A toy robot's ears and neck should click from one position to the next and stay there. The same small spring does both jobs, one for each joint.

Datum: the centre of the screw boss on which it sits; heights are from that seat towards the notched rim.

- Boss: Ø5, for a 2.5 mm tapping screw.
- A rib, 0.9 wide and 2.6 long, stands 1.4 above the seat, centred 6 behind the screw. It is there to stop the spring from turning.
- Notched rims: they pass 22.5 in front of the screw, moving along the spring's length. Valleys lie at 3.7, crests at 2.0 (ears) or 2.5 (neck). The valleys are V-shaped, at least 100° wide.
- Room: 3.5 to each side of the centre line.
- A crisp sound, but no more than about 3 N on a crest, so that a baby can turn it.
- Many thousands of clicks, dry. 120,000 pieces a year.

What decides this spring is strain: 2 mm of lift, over and over, within 22.5 mm. Acetal stands that better than most plastics and runs dry, and moulding gives blade, nose and foot in one shot.

The blade is 5.6 wide and 1.4 thick. From the boss's edge to the nose 20 mm are free, so lifting by 2 mm strains it 3 × 1.4 × 2 / (2 × 20²) = 1 % and takes 2.7 N. In a valley it stays bent by 0.3 mm or a little more, so the joint has no slack at rest.

The nose has a 0.4 mm tip and an angle of about 55°, much sharper than the valleys. It drops off each crest and strikes, and that makes the sound. A blunt nose would roll over quietly.

The foot has a hole for the screw and a slot, 1.1 × 2.9, that fits over the rib. One screw is then enough. The gate sits at the foot's end, so the melt runs along the blade.

The part in build123d (millimetres):

```python
"""Click leaf. The nose lies at the origin and points to -z; the foot's back is at z = 0. The nose is sharper than a valley, so it falls off each crest and strikes."""

from build123d import *

CUT = Mode.SUBTRACT
RIB = 0.9
CLEAR_D = 2.8
LEAF_L = 22.5
LEAF_W = 5.6
LEAF_T = 1.4
LEAF_FOOT = 6
LEAF_TAB_L = 2.6
LEAF_NOSE_W, LEAF_NOSE_R, LEAF_NOSE_H = 3.2, 0.4, 2.6


def pad(width, height, x=0, y=0, r=0, turn=0):
    with BuildSketch() as outline:
        with Locations((x, y)):
            RectangleRounded(width, height, r, turn) if r else Rectangle(width, height, turn)
    return outline.sketch


tab = LEAF_L + LEAF_FOOT
with BuildPart() as part:
    with BuildSketch():
        add(pad(LEAF_W, tab + LEAF_W, 0, tab / 2, 1))
        with Locations((0, LEAF_L)):
            Circle(CLEAR_D / 2, mode=CUT)
        with Locations((0, tab)):
            Rectangle(RIB + 0.2, LEAF_TAB_L + 0.3, mode=CUT)
    extrude(amount=-LEAF_T)
    with BuildSketch(Plane.YZ):
        with BuildLine():
            crest = LEAF_NOSE_R - LEAF_T - LEAF_NOSE_H
            tip = CenterArc((0, crest), LEAF_NOSE_R, 210, 120)
            Polyline(tip @ 1, (LEAF_NOSE_W / 2, -LEAF_T), (-LEAF_NOSE_W / 2, -LEAF_T), tip @ 0)
        make_face()
    extrude(amount=LEAF_W / 2 - 1, both=True)

result = part.part
```
